A blast wheel's spindle carries its belt pulley below the lower bearing, and a spacer must fill the length between them. From the lower face of that bearing's inner ring, the pulley begins 72 mm down. The inner ring has a 40 mm bore and a 55 mm outer edge; the spindle below it is 30 mm in diameter, with no key over this length. An M12 end screw squeezes pulley, spacer and ring together with some 38 kN. The spacer turns at 5,200 rpm inside the bearing cap's 51 mm hole, which should be nearly closed against dust. Sixty a year are required.

Two faces matter here: one presses on a bearing ring, the other locates the pulley. The part is a plain C45 tube, 72 mm long, faced and bored from bright bar.

Its bore is 30.1 mm, so it slides over the spindle. The outside is 50 mm. That leaves 0.5 mm all round in the cap's hole, a close gap against dust that doesn't rub, and the bright bar needs no further turning there.

Against the bearing, the sleeve bears only on the ring, from its 40 mm bore out to 48.8 mm inside the chamfer. That is at most 614 mm², so the pressure is at least 62 MPa, and about 91 if the ring's own corner takes another 1.5 mm. The bearing's outer ring isn't touched.

CAD program (CadQuery, mm):

```python
"""Spindle sleeve. z points up along the spindle: the lower face of the bearing's inner ring is at z = -248, and the pulley begins at z = -320."""

import cadquery as cq

SHAFT = 30
LOWER_BEARING_W = -248
SLEEVE_D = 50
PULLEY_W = -360
PULLEY_WIDE = 40
LEAD_IN = 0.6  # on every outside corner of a turned piece

result = (
    cq.Workplane("XY", origin=(0, 0, PULLEY_W + PULLEY_WIDE))
    .circle(SLEEVE_D / 2)
    .circle((SHAFT + 0.1) / 2)
    .extrude(LOWER_BEARING_W - (PULLEY_W + PULLEY_WIDE))
    .edges("%CIRCLE")
    .chamfer(LEAD_IN)
)
```
